Two needle bearings, each 22 mm outside and 14 mm long, carry a trip lever on a plastering machine, but the lever's plate is only 6 mm thick; this piece extends its bearing seat outwards. The plate has a 22 mm bore and a boss of 20 mm radius round it, and a 20 mm arm tube runs across the same outer face with its axis 28 mm from the bore's. A link pulls with 400 N at 98 mm from the plate's inner face, mortar splashes the joint, and 600 pieces are needed each year.

The two bearings need 28 mm of seat. With 24 mm added to the plate's 6 mm, there are 30 mm: one bearing flush at each end and 2 mm between them. Their centres are then 16 mm apart, and the outer one takes 400 × 91 / 16 = 2.3 kN.

The arm tube limits the outside to 36 mm. I take 30 mm, which leaves 3 mm to the tube and a 5 mm step on the plate's boss for the weld. The wall round the bearings is 4 mm.

The piece is sawn from stainless tube of 30 mm with a 5 mm wall. Its 20 mm bore is opened to 22 mm only after welding, in one clamping with the plate, whose hole is also cut at 20 mm first. A boring tool takes both to 21.8 mm, which removes the weld's distortion and brings both seats into line; a reamer then gives the size. Stainless steel matches the plate and needs no paint near the bearings.

CAD program (CadQuery, mm):

```python
"""Knuckle hub, as finished after welding. The origin is on the bore's axis at mid-length, 18 mm outwards from the plate's inner face."""

import cadquery as cq

HUB_T = 24
HUB_D = 30
NEEDLE_D = 22

result = (
    cq.Workplane("YZ")
    .circle(HUB_D / 2)
    .circle(NEEDLE_D / 2)
    .extrude(HUB_T / 2, both=True)
)
```
